Two of these side members, one on each side, join a track's idler wheel to the block that pushes it forward, and 800 are needed a year. With the wheel's axis as datum, an M8 screw holds the axle there, and the block lies from 57 to 75 mm behind it, 44 mm high, with M4 threads at 68.5 mm, 17 mm above and below the axis. The wheel turns 1 mm from the member's inner face, the track and other wheels leave 45 mm free above and below the axis, and each member takes up to 750 N along its length and, because the track runs steeply down from the wheel, up to 300 N downward at the axle, in mud and water.

The part is flat and carries its load in its own plane, so I laser-cut it from 4 mm S235 sheet and paint it. No bend or tool is needed.

The outline follows the load: a 15 mm radius round the axle's 8.5 mm hole, widening to 50 mm at the block, where the two M4 screws sit 34 mm apart and keep the member from pivoting up or down. A triangular window between them takes out about 17 g. The two legs beside its wide end are still 11.1 mm each, so 750 N gives 750 / (2 × 11.1 × 4) = 8.4 MPa. The 300 N at the axle, 62 mm away, bends the member there, and the legs, 35 mm apart between their middles, take that as 300 × 62 / 35 / (11.1 × 4) = 12 MPa more. Together that is about 20 MPa, and S235 yields at 235 MPa.

The M4 holes are countersunk from the outer face. The seat is about 2.3 mm deep, so 4 mm sheet leaves a full cylindrical hole below it. The inner face stays flat, with nothing standing into the 1 mm beside the wheel.

The model, in build123d:

```python
"""Fork plate."""

import math
from build123d import *

FORK_T = 4
FORK_L = 75
FORK_NOSE = 15
FORK_H = 50
FORK_WINDOW = (22, 65, 13)
FORK_BLOCK_T, FORK_SCREW = 18, 17
FORK_WEB = 5


def polar(r, degrees):
    return r * math.cos(math.radians(degrees)), r * math.sin(math.radians(degrees))


def turned(*points):
    """Revolves a half section of (radius, z) about Z."""
    with BuildSketch(Plane.XZ, mode=Mode.PRIVATE) as section:
        Polygon(*points, align=None)
    return Solid.revolve(section.sketch.face(), 360, Axis.Z)


def countersunk(m, start, way, depth):
    """Clearance hole and 90 degree seat for an ISO 10642 head."""
    seat, hole = 1.12 * m + 0.1, (m + 0.5) / 2
    return Plane(start, z_dir=way) * turned((0, 0), (seat, 0), (hole, seat - hole), (hole, depth), (0, depth))


def taper_plate(nose, length, height, drop=0):
    """Outline with a round nose about the origin, widening to a square end at x = length."""
    corners = [(length, drop + s * height / 2) for s in (1, -1)]
    touch = [polar(nose, math.degrees(math.atan2(y, x) + s * math.acos(nose / math.hypot(x, y)))) for s, (x, y) in zip((1, -1), corners)]
    with BuildSketch(mode=Mode.PRIVATE) as outline:
        with BuildLine():
            Polyline(touch[0], *corners, touch[1])
            ThreePointArc(touch[1], (-nose, 0), touch[0])
        make_face()
        fillet(outline.vertices().group_by(Axis.X)[-1], 2)
    return outline.sketch


FORK_RECESS = FORK_BLOCK_T - FORK_WEB
FORK_SCREWS = [(FORK_L - FORK_RECESS / 2, s * FORK_SCREW) for s in (-1, 1)]

with BuildPart() as plate:
    with BuildSketch():
        add(taper_plate(FORK_NOSE, FORK_L, FORK_H))
        Circle(8.5 / 2, mode=Mode.SUBTRACT)
        with BuildSketch(mode=Mode.PRIVATE) as window:
            Polygon((FORK_WINDOW[0], 0), *[(FORK_WINDOW[1], s * FORK_WINDOW[2]) for s in (-1, 1)], align=None)
            fillet(window.vertices(), 2.5)
        add(window.sketch, mode=Mode.SUBTRACT)
    extrude(amount=FORK_T)
    add([countersunk(4, (x, y, FORK_T), (0, 0, -1), FORK_T) for x, y in FORK_SCREWS], mode=Mode.SUBTRACT)

result = plate.part
```
